- Upper platform of a classroom robot car. It carries up to 10 N, placed centrally, above the batteries and boards.
- It rests on three standoffs, 4.7 mm across flats, with M3 threads 10 mm deep. From the front one as datum, the other two are 102.5 mm behind and 37 mm to either side.
- M3 x 8 screws with 5.6 mm heads enter from above.
- The top needs a flat area clear of screw heads, 110 mm long by 60 mm wide.
- Pupils must see the wiring below with the platform fitted.
- The car turns about a point 3.5 mm behind the front standoff; nothing may reach more than 150 mm from it.
- Dry indoor use; 20,000 a year.

Seeing the wiring calls for a clear sheet, and a flat plate with three holes needs no mould, so this is laser-cut clear acrylic.

At 140 x 86 mm it leaves 121 x 68 mm free between the screw heads. Its rear corners sweep 128 mm about the turning point, inside the 150 allowed.

For thickness I treat it as a beam over the 102.5 mm between front and rear supports, with 10 N in the middle. At 2 mm the stress is 10 x 102.5/4 / (86 x 2²/6) = 4.5 MPa and the sag about 1.3 mm. At 1 mm the sag would be eight times that. The single front support makes the real sag somewhat larger, and the front corners should not be loaded.

An M3 x 8 screw still enters its standoff by 6 mm. The 3.3 mm holes take up small errors between the three standoffs.

CAD program (FreeCAD, mm):

```python
"""Deck. The front is toward -x; the origin lies in the middle of the underside, 54 mm behind the front standoff.
TAIL_X, DECK_X and DECK_POSTS are measured from the car's turning point."""

import FreeCAD as App
import Part
from FreeCAD import Vector

M3_CLEAR = 3.3
TAIL_X = 120.5
DECK_L, DECK_W, DECK_T, DECK_R = 140, 86, 2, 1
DECK_X = TAIL_X - DECK_L / 2
DECK_POSTS = [(-3.5, 0), (99, 37), (99, -37)]

deck = Part.makeBox(DECK_L, DECK_W, DECK_T, Vector(-DECK_L / 2, -DECK_W / 2, 0))
corners = [e for e in deck.Edges if e.BoundBox.ZLength > DECK_T / 2]
deck = deck.makeFillet(DECK_R, corners)
holes = [Part.makeCylinder(M3_CLEAR / 2, DECK_T + 2, Vector(x - DECK_X, y, -1)) for x, y in DECK_POSTS]
deck = deck.cut(holes)

result = deck
Part.show(result)
```
